At each end of a pool robot's brush roller, a toothed wheel links the roller to a rubbery track. Positions run outward from the machine's middle plane.

- Track: 22 mm wide and 4 mm thick, teeth at 10.47 mm pitch, 3.5 high, 5.5 wide at the root and 3.2 at the tip. The wheel needs 18 grooves and a 30 mm pitch radius.
- Roller hub: its 64 mm flange ends 157 out and guards the track's inner edge. From there a 20 mm hexagon runs to 179.7, then a 12 mm axle.
- A fixed support begins 183.7 out.
- The track must not run off outward.
- If one roller jams, the wheel passes 6.75 N·m.
- The roller floods and drains through six openings in the hub, about 18 mm from the axis, midway between the hexagon's corners; the wheel must not block them.
- Sandy pool water. Yearly need: 80,000.

Torque goes through the hexagon, so no key or screw is needed. Over its 23 mm length, 6.75 N·m gives a peak pressure of about 4.5 MPa, easy for acetal, which also slides well against the track.

The toothed rim runs from 157 to 180 mm, 1 mm more than the track's width. Its grooves are at least 3.8 mm deep, so the track rests on the rim and not on its tooth tips. A 64 mm flange, 3 mm thick, closes the outer side; it ends level with the band's back and leaves 0.7 mm to the support.

Between hexagonal boss and rim the wheel is hollow, with six ribs, since a solid disc would sink in the mould. Six 6.5 mm ports in the flange, 18 mm from the axis and between the ribs, let the roller's water through. The wheel is injection moulded, and the mould parts between teeth and flange.

CAD program (FreeCAD, mm):

```python
"""Track wheel."""

import math
import FreeCAD as App
import Part
from FreeCAD import Vector

DEEP_DRAFT = 0.6
CORNER_R = 1.25
BELT_THICK = 4
TOOTH_HEIGHT = 3.5
WHEEL_TEETH = 18
WHEEL_R = 30
FLANGE_D = 64
WHEEL_Y = (157, 180, 183)
AXLE_D = 12
HUB_HEX = 20
KEYS = 6
PORT_R = 18
PORT_D = 6.5
AXIS = Vector(0, 0, 1)


def slope(length, degrees):
    return length * math.tan(math.radians(degrees))


def polar(radius, degrees):
    return radius * math.cos(math.radians(degrees)), radius * math.sin(math.radians(degrees))


def between(x0, x1, y0, y1):
    return [(x1, y0), (x1, y1), (x0, y1), (x0, y0)]


def hexagon(flats):
    return [polar(flats / math.sqrt(3), a) for a in range(0, 360, 60)]


def sketch(corners, inset=0.0, z=0.0):
    """The wire of a convex, counterclockwise outline, moved in all round by inset."""
    points = [Vector(x, y, z) for x, y in corners]
    tips = []
    for k, point in enumerate(points):
        come = (point - points[k - 1]).normalize()
        go = (points[(k + 1) % len(points)] - point).normalize()
        tips.append(point + AXIS.cross(come + go) * (inset / (1 + come.dot(go))))
    return Part.makePolygon(tips + [tips[0]])


def pad(corners, z0, z1, draft=DEEP_DRAFT, inset=0.0):
    """An outline extruded from z0 to z1. It narrows that way by its draft."""
    far_inset = inset + slope(abs(z1 - z0), draft)
    return Part.makeLoft([sketch(corners, inset, z0), sketch(corners, far_inset, z1)], True, True)


def post(d, z0, z1, draft=DEEP_DRAFT, lead=0.0):
    """A round boss, or a cored hole, of diameter d at z0. It narrows toward z1 by its draft; lead chamfers its far end."""
    height = abs(z1 - z0)
    r = d / 2 - slope(height, draft)
    way = Vector(0, 0, math.copysign(1, z1 - z0))
    base = Vector(0, 0, z0)
    solid = Part.makeCone(d / 2, r, height - lead, base, way)
    if lead:
        solid = solid.fuse(Part.makeCone(r, r - lead, lead, base + way * (height - lead), way))
    return solid


def around(shape, count):
    """Copies of a shape, evenly spaced about Z."""
    return [shape.rotated(Vector(0, 0, 0), AXIS, k * 360 / count) for k in range(count)]


def toothed_rim(pitch_r, teeth, z0, z1):
    """A wheel for the track, with a groove on +x."""
    r = pitch_r - BELT_THICK / 2
    rim = post(2 * r + slope(abs(z1 - z0), DEEP_DRAFT), z0, z1)
    groove = pad([(r - TOOTH_HEIGHT - 0.3, -1.9), (r + 1, -3.9), (r + 1, 3.9), (r - TOOTH_HEIGHT - 0.3, 1.9)], z1, z0, DEEP_DRAFT, -0.2)
    core = post(2 * (r - TOOTH_HEIGHT - 2.3), z1, z0)
    return rim.cut(around(groove, teeth)).cut(core)


def in_pockets(edge, pitch_r):
    """Between the hub and the toothed rim, with an end on the pocket floor."""
    limit = pitch_r - BELT_THICK / 2 - TOOTH_HEIGHT - 2
    points = [v.Point for v in edge.Vertexes]
    return all(math.hypot(p.x, p.y) < limit for p in points) and any(abs(p.z - WHEEL_Y[1]) < 1e-3 for p in points)


rim = toothed_rim(WHEEL_R, WHEEL_TEETH, WHEEL_Y[1], WHEEL_Y[0])
flange = post(FLANGE_D, WHEEL_Y[1], WHEEL_Y[2], lead=1)
hub = pad(hexagon(HUB_HEX + 5.6), WHEEL_Y[1], WHEEL_Y[0])
rib = pad(between(HUB_HEX / 2 + 2, WHEEL_R - 6.8, -1.1, 1.1), WHEEL_Y[1], WHEEL_Y[0])
wheel = rim.multiFuse([flange, hub] + around(rib, 6)).removeSplitter()
wheel = wheel.makeFillet(CORNER_R, [e for e in wheel.Edges if in_pockets(e, WHEEL_R)])

hex_socket = pad(hexagon(HUB_HEX + 0.06), WHEEL_Y[0], WHEEL_Y[1])
axle_hole = post(AXLE_D + 1.5, WHEEL_Y[2], WHEEL_Y[1])
port = post(PORT_D, WHEEL_Y[2], WHEEL_Y[1] - CORNER_R)
ports = [port.translated(Vector(*polar(PORT_R, (k + 0.5) * 360 / KEYS), 0)) for k in range(KEYS)]
wheel = wheel.cut(hex_socket).cut(axle_hole).cut(ports).removeSplitter()

# The origin is on the flange's inner face
result = wheel.translated(Vector(0, 0, -WHEEL_Y[1]))
Part.show(result)
```
